An electronics pod of about 25 kg rides on a shelf on a towed seabed sled. Two clamps hold it; design their lower halves, two a year.

The pod is a painted stainless tube, 139.7 mm outside, lying level with its axis 100 mm above the shelf. The shelf is 12.7 mm steel with 11 mm holes, 86 mm either side of the axis. The clamp's upper half has 11 mm holes on the same lines and stops 3 mm above the axis. The sled shakes and is hoisted through the swell, which may double the pod's weight. Seawater gets everywhere, and the pod's paint must survive. It should be possible to lift the pod out while the lower halves stay put.

Steel against a painted tube would chafe through the paint, so the saddle is acetal, which is much softer than steel and doesn't corrode. It is milled from 20 mm plate: a laser's cut would taper and melt at this thickness, and burning acetal gives off formaldehyde.

The block is 210 mm wide and 97 mm high, with a half-round seat of 139.7 mm. Under the tube 30 mm of plastic is left. The top stops 3 mm below the axis, so the two halves grip the tube before they meet.

Each side has two separate M10 threads on one line, 30 mm deep: one from below for the shelf's bolt, one from above for the clamp's. The pod then comes out while the saddle stays bolted down. Some 25 mm of solid plastic remains between them. With half of 0.5 kN on each saddle the threads carry little of the pod. Tightening pulls harder: at 4 N m, the most that these bolts may get, about 2 kN each, which is under 5 MPa of shear over 20 mm of thread. The 20 mm thickness leaves 5 mm beside them.

The part in FreeCAD (millimetres):

```python
"""Can saddle; the can is the pod's tube. Drawn upside down: the origin is on the pod's axis, +y points down to the shelf, and z runs along the pod."""

import FreeCAD as App
import Part
from FreeCAD import Vector
from math import radians, tan


def tand(angle):
    return tan(radians(angle))


SIDES = (-1, 1)  # of the pod's axis
PITCH = {3: 0.5, 5: 0.8, 8: 1.25, 10: 1.5, 12: 1.75, 16: 2, 20: 2.5, 24: 3}
CORE = {3: 2.5, 5: 4.2, 8: 6.8, 10: 8.5, 12: 10.2, 16: 14, 24: 21}  # tap drills
CAN_D = 139.7
CLAMP, CLAMP_T, CLAMP_GAP, CLAMP_BOLT, CLAMP_TAP = (210, 100), 20, 3, 86, 30


def tapped_hole(at, out, d, depth):
    """A blind thread under the plane at a point, facing out, drilled three pitches deeper."""
    core, drilled = CORE[d] / 2, depth + 3 * PITCH[d]
    hole = revolved((0, 0), (d / 2, 0), (d / 2, -depth), (core, -depth), (core, -drilled), (0, -drilled - core / tand(70)))
    hole.Placement = App.Placement(Vector(*at), App.Rotation(Vector(0, 0, 1), Vector(*out)))
    return hole


def revolved(*corners):
    points = [Vector(x, 0, z) for x, z in corners]
    face = Part.Face(Part.makePolygon(points + points[:1]))
    return face.revolve(Vector(0, 0, 0), Vector(0, 0, 1), 360)


def clamp_half():  # acetal, so that a can doesn't chafe on the frame
    half = CLAMP[0] / 2
    block = Part.makeBox(CLAMP[0], CLAMP[1] - CLAMP_GAP, CLAMP_T, Vector(-half, CLAMP_GAP, -CLAMP_T / 2))
    corners = [e for e in block.Edges
               if abs(e.CenterOfMass.y - CLAMP[1]) < 1e-6 and abs(e.CenterOfMass.z) < 1e-6]
    block = block.makeFillet(6, corners)
    return block.cut(Part.makeCylinder(CAN_D / 2, CLAMP_T + 2, Vector(0, 0, -CLAMP_T / 2 - 1)))


CLAMP_THREADS = [((s * CLAMP_BOLT, y, 0), (0, out, 0)) for s in SIDES for y, out in ((CLAMP_GAP, -1), (CLAMP[1], 1))]

saddle = clamp_half()
for at, out in CLAMP_THREADS:
    saddle = saddle.cut(tapped_hole(at, out, 10, CLAMP_TAP))

result = saddle
Part.show(result)
```
